A vertical spindle runs in a housing, with a wafer chuck on its top. This part holds the upper bearing down and keeps its grease away from the wafer. Heights are in mm from the housing's top face.

- The housing is 51 across, with a 35 bearing bore and four M2.5 threads on a 43 circle.
- The bearing's outer ring, 35 across, lies 1 below the face, or up to 1.27 with all tolerances. It must be clamped in every unit, against 40 N from a spring below.
- The spindle has a 21 shoulder and, from 3 upward, a head of 30. The head turns at 60 rpm and must not touch the part.
- The spindle is already in place when this part is fitted from above.
- The chuck's underside turns at 8.
- Cleanroom; 60 a year.

If the cap sat on the housing, a short stack would leave the bearing loose. It presses on the outer ring alone instead. A spigot, 34.9 mm across and 1.4 long, reaches the ring while 0.4 mm stays open under the flange. With the ring 0.27 mm low, 0.13 is still open and the screws still clamp.

The bore is 31 mm, so the cap passes over the 30 mm head. It then surrounds the lowest 3.4 mm of the head with a gap of 0.5, a narrow way out for grease and dust that doesn't rub.

The flange is 6 mm thick and matches the housing's 51 mm. Its top ends 1.6 mm under the chuck. Four counterbores sink the M2.5 heads, so nothing stands up toward the turning chuck.

It is turned from 6061, drilled and anodised.

CAD program (FreeCAD, mm):

```python
"""Bearing cap. Clamps the upper outer ring and closes on the spindle's head with a narrow gap.

The part's z = 0 is the flange's underside, 0.4 above the housing's top face.
UPPER_BEARING_Z and the heights made from it count from the underside of the machine's base.
"""

import math
import FreeCAD as App
import Part
from FreeCAD import Vector

EDGE = 0.5  # chamfer on handled edges and lead-ins
CLEAR = {2: 2.4, 2.5: 2.9, 3: 3.4, 4: 4.5, 5: 5.5, 6: 6.6}
COUNTERBORE = {2: (4.4, 2.2), 2.5: (5, 2.8), 3: (6, 3.5), 4: (8, 4.2), 5: (9.5, 5.2), 6: (11.5, 6.4)}  # diameter, depth
UPPER_BEARING = (17, 35, 10)  # 6003-2RS: bore, outside, width
UPPER_BEARING_Z = 132
UPPER_BEARING_TOP = UPPER_BEARING_Z + UPPER_BEARING[2]
HEAD_D = 30
HOUSING_TOP = UPPER_BEARING_TOP + 1
NOSE_D = 51
CAP_T, CAP_PCD, CAP_GAP, CAP_PLAY = 6, 43, 0.5, 0.1
CAP_DRAW = 0.4  # to the housing, so that the cap bears on the outer ring; the stack under it may be 0.27 short
CAP_Z = HOUSING_TOP + CAP_DRAW


def polar(radius, angle):
    return radius * math.cos(math.radians(angle)), radius * math.sin(math.radians(angle))


def bolt_circle(pcd, count, start=45):
    return [polar(pcd / 2, start + k * 360 / count) for k in range(count)]


def on_top(points, z):
    return [Vector(x, y, z) for x, y in points]


def half_section(points, z0=0):
    """Half the section of a turned piece, from (diameter, height) pairs; z0 becomes its origin."""
    corners = [Vector(d / 2, 0, z - z0) for d, z in points]
    return Part.Face(Part.makePolygon(corners + corners[:1]))


def flat_hole(top, d, depth):
    return Part.makeCylinder(d / 2, depth, top - Vector(0, 0, depth))


def counterbored_hole(top, m, through):
    return flat_hole(top, CLEAR[m], through).fuse(flat_hole(top, *COUNTERBORE[m]))


CAP_SCREWS = bolt_circle(CAP_PCD, 4)

bore, spigot, nose = HEAD_D + 2 * CAP_GAP, UPPER_BEARING[1] - CAP_PLAY, UPPER_BEARING_TOP - CAP_Z
section = half_section([(bore, nose), (spigot, nose), (spigot, 0), (NOSE_D, 0), (NOSE_D, CAP_T - EDGE), (NOSE_D - 2 * EDGE, CAP_T), (bore, CAP_T)])
cap = section.revolve(Vector(0, 0, 0), Vector(0, 0, 1), 360)
for top in on_top(CAP_SCREWS, CAP_T):
    cap = cap.cut(counterbored_hole(top, 2.5, CAP_T))

result = cap
Part.show(result)
```
